In a floor robot's gearbox, one gear takes the motor's worm and passes the drive on to a slower gear. Heights are in mm above the floor. The worm has one start, module 0.5 and 5 mm pitch diameter; its axis is horizontal at z 39.7 and passes 10 mm from this gear's shaft. The slower gear has 44 teeth of module 0.5, lies between z 33.4 and 37.0 with its axis 14 mm away, and can be cut with any profile shift. The upright shaft is 2 mm steel, knurled, with a 3.6 mm collar whose underside is at z 41.7; a fixed boss ends below at z 33.3. The shaft turns at 350 rpm with 8.4 N mm, or 44 N mm for some 2 s in a jam. Grease is allowed, and 200,000 are needed a year.

The centre distances settle the teeth: 10 mm from the worm gives 30, and 14 mm from the 44-tooth gear gives 12. Both rings are one acetal moulding, so no joint has to carry torque between them, and both are cut in the same mould half, so they run true to each other.

Twelve standard teeth would be undercut at the root. A profile shift of +0.3 avoids that, and the large gear takes −0.3 to keep the 14 mm. In a jam a pinion tooth carries 44/3 = 15 N. The worm wheel is 4 mm wide, centred on the worm. Its teeth are straight, so that the mould opens without turning; they touch the worm over a small patch, which is enough for about 1 N in normal running.

The 1.94 mm bore is pressed on the knurl until the gear meets the collar. A ring-shaped recess 2.5 mm deep in the top evens out the thick hub.

The part in build123d (millimetres):

```python
"""Cluster gear."""

import math
from functools import cache
from build123d import *

WALL = 1.5  # the web under the recess
DRAFT, FINE = 1, 0.6  # degrees, on walls and on bosses and bores
MODULE, BACKLASH, SHIFT = 0.5, 0.1, 0.3
WORM_WHEEL_TEETH = 30
CLUSTER_TEETH = 12
SPLIT_Z = 39.7
GEAR_Z = 33.4
WORM_WHEEL_W = 4
SHAFT_D = 2
CUT = Mode.SUBTRACT


def tan(degrees):
    return math.tan(math.radians(degrees))


def polar(r, degrees):
    return r * math.cos(math.radians(degrees)), r * math.sin(math.radians(degrees))


def prism(sketch, z0, z1, taper=DRAFT):
    """The sketch, true to size at z0, drawn to z1 and narrowing that way by the taper."""
    solid = Solid.extrude(Pos(0, 0, z0) * sketch.face(), (0, 0, z1 - z0))
    if not taper:
        return solid
    walls = [face for face in solid.faces() if abs(face.normal_at().Z) < 0.5]
    return solid.draft(walls, Plane((0, 0, z0), z_dir=(0, 0, z1 - z0)), taper)


def turned(profile, at=(0, 0), rounded=(), radius=1):
    """A profile of (r, z) revolved about an upright axis; the corners listed are rounded."""
    with BuildPart() as part:
        with BuildSketch(Plane.XZ) as sketch:
            Polygon(*profile, align=None)
            if rounded:
                fillet([sketch.vertices().sort_by_distance(profile[k])[0] for k in rounded], radius)
        revolve(axis=Axis.Z)
    return Pos(*at) * part.solid()


def post(at, d, tip, root, taper=FINE, lead=0):
    """A boss or core pin, d across at its tip and growing toward its root, where a lead-in may flare it."""
    r, way = d / 2 + abs(root - tip) * tan(taper), math.copysign(1, tip - root)
    foot = [(r + lead, root), (r, root + way * lead)] if lead else [(r, root)]
    return turned([(0, root), *foot, (d / 2, tip), (0, tip)], at)


def bore(at, d, mouth, end, lead=0):
    """A plain hole or seat."""
    return post(at, d, end, mouth, 0, lead)


def flank(module, teeth, shift=0):
    """Root, start of the involute, its middle and its tip: (radius, half the tooth's angle)."""
    pitch = module * teeth / 2
    base, root, tip = pitch * math.cos(math.radians(20)), pitch - module * (1.25 - shift), pitch + module * (1 + shift)
    involute = lambda r: math.sqrt((r / base) ** 2 - 1) - math.acos(base / r)
    half = (module * (math.pi / 2 + 2 * shift * tan(20)) - BACKLASH / 2) / (2 * pitch) + involute(pitch)
    start = max(base, root + 0.1)
    points = [(r, math.degrees(half - involute(r))) for r in (start, (2 * start + tip) / 3, tip)]
    return [(root, math.degrees(half - involute(max(base, root)))), *points]


def spur(teeth, z0, z1, shift=0):
    """Involute teeth, one of them on +x."""
    root, start, middle, tip = flank(MODULE, teeth, shift)
    edges = []
    for k in range(teeth):
        at = lambda point, side, k=k: polar(point[0], 360 * k / teeth + side * point[1])
        edges += [
            Edge.make_line(at(root, -1), at(start, -1)),
            Edge.make_three_point_arc(at(start, -1), at(middle, -1), at(tip, -1)),
            Edge.make_line(at(tip, -1), at(tip, 1)),
            Edge.make_three_point_arc(at(tip, 1), at(middle, 1), at(start, 1)),
            Edge.make_line(at(start, 1), at(root, 1)),
            Edge.make_line(at(root, 1), at(root, -1, k + 1)),
        ]
    return prism(Face(Wire(edges)), z0, z1, 0)


def annulus(inner_r, outer_r, mouth, floor):
    """A coring between hub and rim."""
    return turned([(inner_r, mouth), (outer_r, mouth), (outer_r - 0.1, floor), (inner_r + 0.1, floor)])


WORM_WHEEL_Z = SPLIT_Z - WORM_WHEEL_W / 2
COLLAR_SEAT_Z = SPLIT_Z + WORM_WHEEL_W / 2


@cache
def make_cluster_gear():
    with BuildPart() as gear:
        add(spur(CLUSTER_TEETH, GEAR_Z, WORM_WHEEL_Z, SHIFT))
        add(spur(WORM_WHEEL_TEETH, WORM_WHEEL_Z, COLLAR_SEAT_Z))
        add(annulus(2.4, 5.4, COLLAR_SEAT_Z, WORM_WHEEL_Z + WALL), mode=CUT)
        add(bore((0, 0), SHAFT_D - 0.06, COLLAR_SEAT_Z, GEAR_Z, 0.25), mode=CUT)
    return gear.part


result = make_cluster_gear()
```
